A thermostat is set by turning this spindle with the fingers. It moves an insulating rod up or down.

- The datum is the top of a fixed bush with an M4 x 0.35 left-hand thread, 4.6 mm deep. The spindle may reach 6 mm below the datum and 25 mm above.
- A wave spring, 1.05 mm high when fitted and 5.8 mm across, pushes up on the spindle.
- The rod is 2 mm across and slides inside. Its top is nominally 3.65 mm above the datum.
- An M2.5 x 4 grub screw bears on the rod and needs 1 mm of adjustment each way, reached from above.
- A stop ring, 6.35 mm bore and 1.5 mm thick, is pressed on with its underside 1.65 mm above the datum.
- Against the stop, 0.2 N·m puts 39 N sideways on the ring.
- 3,000 a year.

Everything here is round and concentric, so the spindle is turned from free-cutting steel, which threads and knurls cleanly, then nickel-plated.

From the bottom up, the threaded end is 6.5 mm long, including a 1.1 mm relief groove under the shoulder. The shoulder, 7.6 mm across and 0.6 mm high, rests on the spring and locates the stop ring. The ring's seat is 6.4 mm, a 0.05 mm press fit, with a taper above to start it. The grip is 6 mm across, knurled over its top 7 mm.

A 2.05 mm bore guides the rod. Above it an M2.5 thread gives the grub screw its 1 mm each way, under a 3 mm recess for the key.

The relief groove is the thinnest place, 3.5 mm outside and 2.05 mm inside. The 39 N acts about 2.5 mm above it: 96 N·mm / 3.7 mm³ = 26 MPa.

The model, in FreeCAD:

```python
"""Shaft. Hollow: the rod slides in its bore, under the grub screw.

z = 0 is the underside of the shoulder, 1.05 mm above the top of the bush.
"""

import FreeCAD as App
import Part
from FreeCAD import Vector

THREAD_D = 4
THREAD_L = 6.5
RELIEF_D = 3.5
RELIEF_W = 1.1
KEY_T = 1.5
KEY_BORE = 6.35
KEY_TIGHT = 0.05
SHAFT_D, SHAFT_H, SHAFT_CHAMFER, SHOULDER_D, SHOULDER_H = 6, 12.6, 0.8, 7.6, 0.6
SEAT_D, SEAT_H, SEAT_LEAD = KEY_BORE + KEY_TIGHT, SHOULDER_H + KEY_T, 0.6  # the stop ring's seat is knurled too, but drawn plain
KNURL_L, KNURL_TEETH, KNURL_DEPTH = 7, 24, 0.15  # DIN 82 RAA 0.8
TRIM_D = 2.5
TRIM_RANGE = 1
SHAFT_BORE, RECESS_D, RECESS_H = 2.05, 3, 5
TIP_IN = 2.6


def turned(*profile):
    """A round piece from its (radius, z) corners."""
    points = [Vector(r, 0, z) for r, z in profile]
    face = Part.Face(Part.makePolygon(points + points[:1]))
    return face.revolve(Vector(0, 0, 0), Vector(0, 0, 1), 360)


lead_in = (THREAD_D - RELIEF_D) / 2
blank = turned((0, SHAFT_H), (0, -THREAD_L), (RELIEF_D / 2, -THREAD_L), (THREAD_D / 2, lead_in - THREAD_L),
               (THREAD_D / 2, -RELIEF_W), (RELIEF_D / 2, -RELIEF_W), (RELIEF_D / 2, 0), (SHOULDER_D / 2, 0),
               (SHOULDER_D / 2, SHOULDER_H), (SEAT_D / 2, SHOULDER_H), (SEAT_D / 2, SEAT_H),
               (SHAFT_D / 2, SEAT_H + SEAT_LEAD), (SHAFT_D / 2, SHAFT_H - SHAFT_CHAMFER),
               (SHAFT_D / 2 - SHAFT_CHAMFER, SHAFT_H))

top = Vector(0, 0, SHAFT_H)
down = Vector(0, 0, -1)
shaft = blank.cut(Part.makeCylinder(SHAFT_BORE / 2, SHAFT_H + THREAD_L, top, down))
shaft = shaft.cut(Part.makeCylinder(RECESS_D / 2, RECESS_H, top, down))
shaft = shaft.cut(Part.makeCylinder(TRIM_D / 2, SHAFT_H - TIP_IN + TRIM_RANGE, top, down))

r = SHAFT_D / 2
groove = Part.Face(Part.makePolygon([
    Vector(r + KNURL_DEPTH, 0, SHAFT_H), Vector(r, KNURL_DEPTH, SHAFT_H),
    Vector(r - KNURL_DEPTH, 0, SHAFT_H), Vector(r, -KNURL_DEPTH, SHAFT_H),
    Vector(r + KNURL_DEPTH, 0, SHAFT_H),
])).extrude(Vector(0, 0, -KNURL_L))
shaft = shaft.cut([groove.rotated(Vector(0, 0, 0), Vector(0, 0, 1), i * 360 / KNURL_TEETH)
                   for i in range(KNURL_TEETH)])

result = shaft
Part.show(result)
```
